The front of a small cleaning robot rests on one swivelling wheel. Design the piece that joins the wheel to its upright stem.

Heights are from the floor, distances from the swivel axis.
- Stem: steel, 4 mm across, with a 7 x 1.2 mm head at its lower end. It turns in the housing. There is 15.2 mm between head and retaining clip, and the housing's boss takes 9.5 mm of it, from 29.5 mm up.
- Wheel: 22 mm across, 13 mm wide, on a 3 mm steel pin 18 mm long; it turns on the pin.
- The round well is 38.6 mm across at its roof, 29.5 mm up, and widens to 39 mm at its mouth, 12 mm up.
- The wheel must trail in any direction of travel.
- Allow for 10 N sideways at the wheel.
- Long hair must be kept from the stem's bearing, and no grease is added in use.

Yearly need: 60,000.

Acetal slides on the housing without grease and holds a pressed pin, so the fork is moulded in it.

The axle sits 6 mm behind the stem. The wheel then sweeps a radius of 17 mm, about 2.5 mm inside the well; a trail over about 8.5 mm would touch it.

A disc 35 mm across and 2 mm thick nearly fills the well and shields the bearing above from hair. An 8 mm boss on it runs against the well's roof. Disc and boss together are 5.5 mm high, which with the housing's 9.5 mm leaves 0.2 mm of play under the clip.

Two cheeks, about 2.4 mm thick at the root, leave 0.3 to 0.4 mm beside the wheel. Of 10 N sideways, each takes 5 N at 13 mm below the disc: 65 N mm on about 17 mm³, or 4 MPa.

The stem and axle holes are slightly undersize for a press fit, with lead-ins. The mould parts under the disc, and a side pin forms the axle hole in each cheek.

The model, in FreeCAD:

```python
"""Caster fork."""

import math
import FreeCAD as App
import Part
from FreeCAD import Vector

SIDES = (1, -1)
WALL, DRAFT = 2, 0.6
PIN_TIGHT = -0.03
LEAD = 0.3
CASTER_TRAIL = 6
CASTER_R = 11
CASTER_W = 13
CASTER_WELL = 39
CASTER_ROOF = 29.5
FORK_Z, STEM_D = 24, 4


def polar(r, angle):
    return (r * math.cos(math.radians(angle)), r * math.sin(math.radians(angle)))


def lean(angle):
    return math.tan(math.radians(angle))


def oblong(x0, x1, y0, y1, z):
    return Part.makePolygon([Vector(x0, y0, z), Vector(x1, y0, z), Vector(x1, y1, z), Vector(x0, y1, z), Vector(x0, y0, z)])


def hull(circles):
    """A band drawn round circles (x, y, r), given anticlockwise."""
    ways = [math.degrees(math.atan2(b[1] - a[1], b[0] - a[0]) - math.acos((a[2] - b[2]) / math.dist(a[:2], b[:2])))
            for a, b in zip(circles, [*circles[1:], circles[0]])]
    on = lambda c, angle: Vector(c[0], c[1], 0) + Vector(*polar(c[2], angle), 0)
    edges = []
    for k, c in enumerate(circles):
        start, sweep = ways[k - 1], (ways[k] - ways[k - 1]) % 360
        edges += [Part.Arc(on(c, start), on(c, start + sweep / 2), on(c, ways[k])).toShape(),
                  Part.LineSegment(on(c, ways[k]), on(circles[(k + 1) % len(circles)], ways[k])).toShape()]
    return Part.Face(Part.Wire(edges))


def pad(x0, x1, y0, y1, root, tip, draft=DRAFT):
    """A rectangle at height root, narrowing by the draft to height tip."""
    y0, y1 = sorted((y0, y1))
    inset = abs(tip - root) * lean(draft)
    return Part.makeLoft([oblong(x0, x1, y0, y1, root),
                          oblong(x0 + inset, x1 - inset, y0 + inset, y1 - inset, tip)], True, True)


def peg(d, root, tip, at=(0, 0), draft=DRAFT):
    """A round boss, or the pin for a hole: d at its root."""
    base, way, high = Vector(*at, root), Vector(0, 0, tip - root), abs(tip - root)
    if draft:
        return Part.makeCone(d / 2, d / 2 - high * lean(draft), high, base, way)
    return Part.makeCylinder(d / 2, high, base, way)


def rod(d, z0, z1, at=(0, 0)):
    return peg(d, z0, z1, at, 0)


def boss(d, root, tip, at=(0, 0)):
    """A drafted boss that is d across at its tip."""
    return peg(d + 2 * abs(tip - root) * lean(DRAFT), root, tip, at)


def lead_in(d, z, inward, at=(0, 0)):
    """The chamfer at the mouth of a hole that runs up (1) or down (-1) from z."""
    return peg(d + 2 * LEAD, z, z + inward * LEAD, at, 45)


def cross_lead_in(d, x, y, z):
    """The same on a hole that runs from y toward the middle."""
    return Part.makeCone(d / 2 + LEAD + 0.1, d / 2 - 0.1, LEAD + 0.2, Vector(x, y + math.copysign(0.1, y), z), Vector(0, -y, 0))


def across(face, y0, y1):
    """An outline in x and z, drawn out along y."""
    upright = face.rotated(Vector(0, 0, 0), Vector(1, 0, 0), 90)
    return upright.translated(Vector(0, y0, 0)).extrude(Vector(0, y1 - y0, 0))


def cross_rod(d, x, z, y0, y1):
    return Part.makeCylinder(d / 2, abs(y1 - y0), Vector(x, min(y0, y1), z), Vector(0, 1, 0))


cheek = CASTER_W / 2 + 0.4
fork = rod(CASTER_WELL - 4, FORK_Z, FORK_Z + WALL)
profile = across(hull([(-CASTER_TRAIL, CASTER_R, 4), (6, FORK_Z + 1, 1), (-11, FORK_Z + 1, 1)]), -20, 20)
legs = [pad(-14, 10, s * (cheek - 0.15), s * (cheek + 2.3), FORK_Z, 5).common(profile) for s in SIDES]
fork = fork.multiFuse([boss(8, FORK_Z + WALL, CASTER_ROOF), *legs]).removeSplitter()

for tool in [rod(STEM_D - 0.06, FORK_Z, CASTER_ROOF), lead_in(STEM_D - 0.06, FORK_Z, 1),
             cross_rod(3 + PIN_TIGHT, -CASTER_TRAIL, CASTER_R, -20, 20),
             *[cross_lead_in(3, -CASTER_TRAIL, s * (cheek + 2.15), CASTER_R) for s in SIDES]]:  # the axle is pressed in flush
    fork = fork.cut(tool)

result = fork.removeSplitter()
Part.show(result)
```
